This plate joins a palletizing robot's arm to its vertical guides. Positions count from the plate's middle, to the right and up.

- Behind it run four guide blocks, 100 mm wide and 138 mm long, at ±200 mm across and at −150 and +145 mm in height. Each has four M10 threads, 82 × 62 mm apart. The left rail guides; the right one must not be forced sideways.
- In front the arm is welded on, from −205 to +80 mm in height. It is 240 mm wide at the joint.
- A chain anchor with four M10 threads, 82 × 38 mm apart, sits behind at 178 mm up. The chain pulls up to 7.9 kN.
- With the arm at full reach each block carries 6.7 kN at rest, 8.8 kN in motion.
- Bellows frames fasten above and below, side covers left and right.
- Four 4 mm oil tubes pass from front to back.
- A marker strip is held in front by two M10 screws, at −241 mm across and at −31 and +21 mm in height.
- 120 a year.

The arm's weld ends below the upper blocks' centres. From its upper corner to them the load has a lever of 80 mm across and 65 mm up, 103 mm in all. At rest that is 690 N·m a block, in motion 906 N·m. Taken over a width of 138 mm, the block's length, a 30 mm plate bears 33 MPa at rest and 44 MPa in motion; a 20 mm plate would bear 75 and 99 MPa, beside a weld loaded at every pick. So the plate is 30 mm S235, 504 × 446 mm, which just covers the four blocks.

It is plasma cut, welded to the arm and stress relieved. Only then are its edges and the block seats milled, in one set-up. The seats are 2 mm deep. The left blocks lie against a shoulder; on the right, 1 mm of play keeps the second rail from being forced.

Blocks and anchor are screwed from the front through 11 mm holes. An 18 mm hole passes the oil tubes. The edges have M4 threads for the bellows frames and M6 for the side covers. Eight more M10 threads lie between the block rows; two on the left hold the marker strip, the others are spare.

CAD program (FreeCAD, mm):

```python
"""Carriage: x points to the right, y up and z to the front; the origin is the middle of its back."""

import FreeCAD as App
import Part
from FreeCAD import Vector

DECK_Z, DECK_T, DECK_SEAT = 480, 25, 2  # the robot's heights add up from here to the chain wheel's, HEAD_Z, which sets the anchor's place
TURN_BOX_Z = DECK_Z + DECK_T - DECK_SEAT
TURN_BOX_H = 145
TABLE_T = 25
TABLE_RECESS = 3
TABLE_Z = TURN_BOX_Z + TURN_BOX_H - TABLE_RECESS
FLANGE_T = 20
FLANGE_Z = TABLE_Z + TABLE_T
COLUMN_D = 280
COLUMN_H = 2700
COLUMN_Z = FLANGE_Z + FLANGE_T
COLUMN_TOP = COLUMN_Z + COLUMN_H
FACE_Y = -COLUMN_D / 2
TOP_T = 20
TOP_Z = COLUMN_TOP + TOP_T
RAIL_X = 200
PAD_T = 14
BLOCK_H = 48
BLOCK_W = 100
BLOCK_HOLES = (82, 62)
BLOCK_ROWS = (-150, 145)  # from the carriage's middle
CARRIAGE_Z, CARRIAGE_W, CARRIAGE_H, CARRIAGE_T = 1960, 504, 446, 30
BLOCK_SEAT, BLOCK_PLAY = 2, 1  # milled after welding; the left blocks lie against their shoulder, the right ones have play
CARRIAGE_BACK = FACE_Y - PAD_T - BLOCK_H + BLOCK_SEAT
CHEEK_ROWS = (-150, 0, 150)
SPARE_ROWS = (-31, 21)
OIL_PORT = (-130, 104)
OIL_PORT_D = 18
FRAME_SCREWS = [(x, CARRIAGE_BACK - CARRIAGE_T / 2) for x in (-180, -60, 60, 180)]
CHAIN_PITCH = 19.05
WORM_FOOT = 103
WORM_PAD_T = 25
HEAD_Z = TOP_Z + WORM_PAD_T + WORM_FOOT
ANCHOR_SCREWS = (82, 38)
CARRIAGE_LINK = 73
ANCHOR_Z = HEAD_Z - (CARRIAGE_LINK + 0.5) * CHAIN_PITCH
SMALL_THREAD = 11
PITCH = {4: 0.7, 5: 0.8, 6: 1, 8: 1.25, 10: 1.5, 12: 1.75, 14: 2, 16: 2, 20: 2.5}
CLEAR = {4: 4.5, 5: 5.5, 6: 6.6, 8: 9, 10: 11, 12: 13.5, 14: 15.5, 16: 17.5, 20: 22}
FRONT = Vector(0, -1, 0)  # named for a piece that lies flat: on this plate FRONT faces down and BACK up
BACK = Vector(0, 1, 0)
RIGHT = Vector(1, 0, 0)
LEFT = Vector(-1, 0, 0)
SIDES = (-1, 1)


def corners_of(w, h):
    return [(x * w / 2, y * h / 2) for x in SIDES for y in SIDES]


def on(points, z, way=Vector(0, 0, 1)):
    return [(Vector(x, y, z), way) for x, y in points]


def holes(places, d, depth):
    return [Part.makeCylinder(d / 2, depth, point, way * -1) for point, way in places]


def tapped(places, d, depth):
    """Blind threads, drilled three pitches deeper."""
    return holes(places, d, depth) + holes(places, round(d - PITCH[d] + 0.01, 1), depth + 3 * PITCH[d])


BLOCKS = [(side * RAIL_X, z) for side in SIDES for z in BLOCK_ROWS]
BLOCK_SCREWS = [(x + dx, z + dz) for x, z in BLOCKS for dx, dz in corners_of(*BLOCK_HOLES)]
SPARE_HOLES = [(side * RAIL_X + dx * BLOCK_HOLES[0] / 2, z) for side in SIDES for dx in SIDES for z in SPARE_ROWS]
ANCHOR_HOLES = [(x, ANCHOR_Z - CARRIAGE_Z + z) for x, z in corners_of(*ANCHOR_SCREWS)]
CHEEK_HOLES = [(Vector(side * CARRIAGE_W / 2, z, CARRIAGE_T / 2), way) for side, way in ((-1, LEFT), (1, RIGHT)) for z in CHEEK_ROWS]
CARRIAGE_EDGE_HOLES = [(Vector(x, side * CARRIAGE_H / 2, CARRIAGE_T / 2), way) for side, way in ((-1, FRONT), (1, BACK)) for x, _ in FRAME_SCREWS]
SHOULDERS = (BLOCK_W / 2 - RAIL_X, RAIL_X - BLOCK_W / 2 - BLOCK_PLAY)

plate = Part.makeBox(CARRIAGE_W, CARRIAGE_H, CARRIAGE_T, Vector(-CARRIAGE_W / 2, -CARRIAGE_H / 2, 0))
for x in (SHOULDERS[0] - 2 * BLOCK_W, SHOULDERS[1]):  # the blocks' seats
    plate = plate.cut(Part.makeBox(2 * BLOCK_W, CARRIAGE_H, BLOCK_SEAT, Vector(x, -CARRIAGE_H / 2, 0)))

drilled = holes(on([OIL_PORT], CARRIAGE_T), OIL_PORT_D, CARRIAGE_T)
drilled += holes(on(BLOCK_SCREWS + ANCHOR_HOLES, CARRIAGE_T), CLEAR[10], CARRIAGE_T)
drilled += holes(on(SPARE_HOLES, CARRIAGE_T), 10, CARRIAGE_T)
drilled += tapped(CARRIAGE_EDGE_HOLES, 4, SMALL_THREAD)
drilled += tapped(CHEEK_HOLES, 6, SMALL_THREAD)

result = plate.cut(drilled)
Part.show(result)
```
